We need the frame that closes the top of an analytical balance's glass weighing chamber, 20,000 a year. Datum: the centre of the four post tops, with y to the rear.

- Posts: 9 mm across, M3 threads, at x ±78.5, y ±81.
- Fixed panes: 3 mm glass, 147 wide, on the post lines. Tops at z +2 in front, −0.5 behind.
- Side doors: 3 mm glass, 177 long, at x ±85, front edges at y −86 when shut, tops at z +4.5, sliding 136.5 mm rearward under 0.5 mm PTFE strips. An open door pushes up with about 1.5 N.
- Top door: 147 x 162 x 3 glass, underside at z +2, front edge at y −70. It slides back 113 mm, where two 6 mm pins under it, at y −47 when shut, must meet a stop.
- Earthing bar: 3.5 x 0.8 mm along y −81, underside at z +7.5, dropping at about x ±73 to +4.5, with 6.2 mm eyes under the front screws.

Leave at least 100 mm clear when the top door is open. The frame is wiped with water or 70% ethanol.

The frame has to hold five panes, three of them sliding, and at 20,000 a year a mould pays for all those grooves at once. I use ABS with outer walls of 1.6 to 2 mm; how it stands years of ethanol is to be tested.

The top door runs on two rails, under lips that cover 3 mm of glass on each side. Seen from above, rail and lip are 1 mm apart, so the two mould halves can form both without a slide. The rails are 2.4 mm wide at the top and narrow to 2.1 at the bottom, because the lower half forms the room under the lips: on rails that widened downward by the same draft it would catch by 0.14 mm. The lips end before the rear bar and the door runs out over it. The bar's front face stops the pins, which leaves 134 x 113 mm clear.

The side doors' grooves are 3.5 mm wide, 0.25 mm more than the glass on each face, and open to the rear. Ribs on both sides hold the fixed panes.

At each post a boss leaves 4.5 mm of plastic under the screw. Pockets in the front corners take the bar's ends. The long side ribs have root radii of only 0.5 mm, so that the top sinks less above them. It will still show marks: these ribs and those of both fixed panes are 1.5 to 1.9 mm thick under a top and a rear bar of 2 mm, and about 1.2 is the usual limit. They must be thinned to 1.2 mm at the root, on the faces away from the glass, before the mould is cut; the model below still has the thick ribs.

CAD program (CadQuery, mm):

```python
"""Top frame. The brief's datum, the centre of the four post tops, lies at (0, 35, 295.5) here."""

from math import radians, tan
import cadquery as cq

SIDES = (-1, 1)
SHUT_OFF = 3  # the draft of the hollow's walls; where the door grooves run out to the rear, the mould halves shut on each other along it
POST_X, POST_YS, POST_D, POST_TOP = 78.5, (-46, 116), 9, 295.5
POSTS = [(s * POST_X, y) for y in POST_YS for s in SIDES]
PAN_Y = sum(POST_YS) / 2
GLASS, PLAY = 3, 0.25
PANE_W = 147
DOOR_X = 85
FRAME_X, FRAME_YS, FRAME_Z, FRAME_TOP, FRAME_WALL = 89, (-54, 127.5), 289.5, 303, 2
CEILING = FRAME_TOP - FRAME_WALL
FRAME_R, FRAME_RIM = FRAME_WALL / 2, 1.6  # the radius of the inside corners, and the wall at its lower edge
TRACK_XS = (DOOR_X - GLASS / 2 - PLAY, DOOR_X + GLASS / 2 + PLAY)
OPENING_X, OPENING_YS = 70.5, (-35, 104)
LIP_END = OPENING_YS[1] - 0.5  # the lips over the top door end short of the rear bar, so that the mould shuts on a slope
LID_W = 147
LID_Z = 297.5
RAIL_X, SEAT_Z = 69.5, 300
FRAME_CHANNEL = (LID_W / 2 + 2 * PLAY + 1.8, TRACK_XS[0] - 1.6)  # between the ribs that guide the top door and a side door
BAR_W = 3.5
BAR_X = 73
BAR_EYE = 6.2


def rib(x0, x1, y0, y1, z0, z1, draft=1):
    """A block of that size at z0, which narrows toward z1."""
    plane = cq.Plane(origin=((x0 + x1) / 2, (y0 + y1) / 2, z0), xDir=(1, 0, 0), normal=(0, 0, z1 - z0))
    return cq.Workplane(plane).rect(abs(x1 - x0), abs(y1 - y0)).extrude(abs(z1 - z0), taper=draft)


def boss(x, y, z0, z1, d, draft=1):
    """A round boss or core pin, d across at z0, which narrows toward z1."""
    plane = cq.Plane(origin=(x, y, z0), xDir=(1, 0, 0), normal=(0, 0, z1 - z0))
    return cq.Workplane(plane).circle(d / 2).extrude(abs(z1 - z0), taper=draft)


def edges_at(body, points):
    """The edge of the body that is nearest to each point."""
    edges = body.edges().vals()
    vertices = [cq.Vertex.makeVertex(*p) for p in points]
    return body.newObject([min(edges, key=lambda e: e.distance(v)) for v in vertices])


def frame_hollow():
    """The room under the top frame, with the grooves of the side doors, which run out to the rear."""
    (y0, y1), flare = FRAME_YS, (CEILING - FRAME_Z) * tan(radians(SHUT_OFF))
    inner, outer = TRACK_XS[0] - flare, TRACK_XS[1] + flare
    half = [(outer, y0 + FRAME_RIM), (outer, y1 + 40), (inner, y1 + 40), (inner, y1 - FRAME_RIM)]
    hollow = (
        cq.Workplane(origin=(0, 0, FRAME_Z))
        .polyline(half + [(-x, y) for x, y in reversed(half)])
        .close()
        .extrude(CEILING - FRAME_Z, taper=SHUT_OFF)
    )
    sides = [(s * TRACK_XS[1], PAN_Y, CEILING) for s in SIDES]
    ends = [(0, y, CEILING) for y in FRAME_YS]
    uprights = [(s * outer, y0 + FRAME_RIM, (FRAME_Z + CEILING) / 2) for s in SIDES]
    return edges_at(hollow, sides + ends + uprights).fillet(FRAME_R)


def make_top_frame():
    (y0, y1), (front, rear), guide = FRAME_YS, OPENING_YS, LID_W / 2 + 2 * PLAY
    outline = cq.Sketch().rect(2 * FRAME_X, y1 - y0).vertices().fillet(2.5)
    frame = (
        cq.Workplane(origin=(0, (y0 + y1) / 2, FRAME_Z))
        .placeSketch(outline)
        .extrude(FRAME_TOP - FRAME_Z, taper=1)
        .faces(">Z")
        .edges()
        .fillet(1.2)
        .cut(frame_hollow())
        .cut(rib(-OPENING_X, OPENING_X, front, y1 + 1, FRAME_TOP, CEILING, 0))
        .cut(rib(-guide, guide, LIP_END, y1 + 1, FRAME_TOP, LID_Z, 0))
    )
    # the top door runs on two rails and the rear bar, under the lips of the sides
    frame = (
        frame.union(rib(-guide, guide, front - FRAME_WALL, front, CEILING, FRAME_Z, 0.6))
        .union(rib(-guide, guide, rear, y1 - 1, LID_Z, LID_Z - FRAME_WALL, 0))
        .union(rib(-guide, guide, rear, rear + FRAME_WALL, LID_Z, FRAME_Z, 0.6))
    )
    roots = [(0, front - FRAME_WALL, CEILING), (0, rear + FRAME_WALL, LID_Z - FRAME_WALL), (0, y1 - FRAME_WALL, LID_Z - FRAME_WALL)]
    frame = edges_at(frame, roots).fillet(FRAME_R)
    for s in SIDES:
        # the rails narrow downward, so that the lower mould half draws off them
        frame = frame.union(rib(s * (RAIL_X - 2.4), s * RAIL_X, front - 1, rear + 1, LID_Z, FRAME_Z))
        frame = frame.union(rib(s * (guide - 0.1), s * FRAME_CHANNEL[0], front - FRAME_WALL, y1 - 1, CEILING, LID_Z - FRAME_WALL))
        # inner guides of the side doors
        frame = frame.union(rib(s * FRAME_CHANNEL[1], s * TRACK_XS[0], POST_YS[0], POST_YS[1], CEILING, CEILING - 5))
        # grooves of the fixed panes
        for y, z in zip(POST_YS, (CEILING, LID_Z - FRAME_WALL)):
            near = y + s * (GLASS / 2 + PLAY)
            frame = frame.union(rib(-PANE_W / 2 + 4, PANE_W / 2 - 4, near, near + s * 1.5, z, FRAME_Z + 2 + 2 * (y < 0), 0.6))
        frame = frame.union(rib(s * (BAR_X - 3.5), s * POST_X, POST_YS[0] - 3.6, POST_YS[0] + 3.6, CEILING, SEAT_Z - FRAME_WALL, 0))
    for x, y in POSTS:
        frame = frame.union(boss(x, y, CEILING, POST_TOP, POST_D + 0.4))
    # the roots of the side ribs take half the radius, so that the top sinks less
    roots = [(s * x, PAN_Y, CEILING) for s in SIDES for x in FRAME_CHANNEL]
    frame = edges_at(frame, roots).fillet(FRAME_R / 2)
    frame = (
        frame.copyWorkplane(cq.Workplane(origin=(0, 0, FRAME_TOP)))
        .pushPoints(POSTS)
        .cboreHole(2 * 1.7, BAR_EYE + 0.6, FRAME_TOP - SEAT_Z)
    )
    for s in SIDES:
        frame = frame.cut(rib(s * (BAR_X - 2), s * POST_X, POST_YS[0] - BAR_W / 2 - 0.3, POST_YS[0] + BAR_W / 2 + 0.3, FRAME_TOP, SEAT_Z, 0))
    return frame


result = make_top_frame()
```
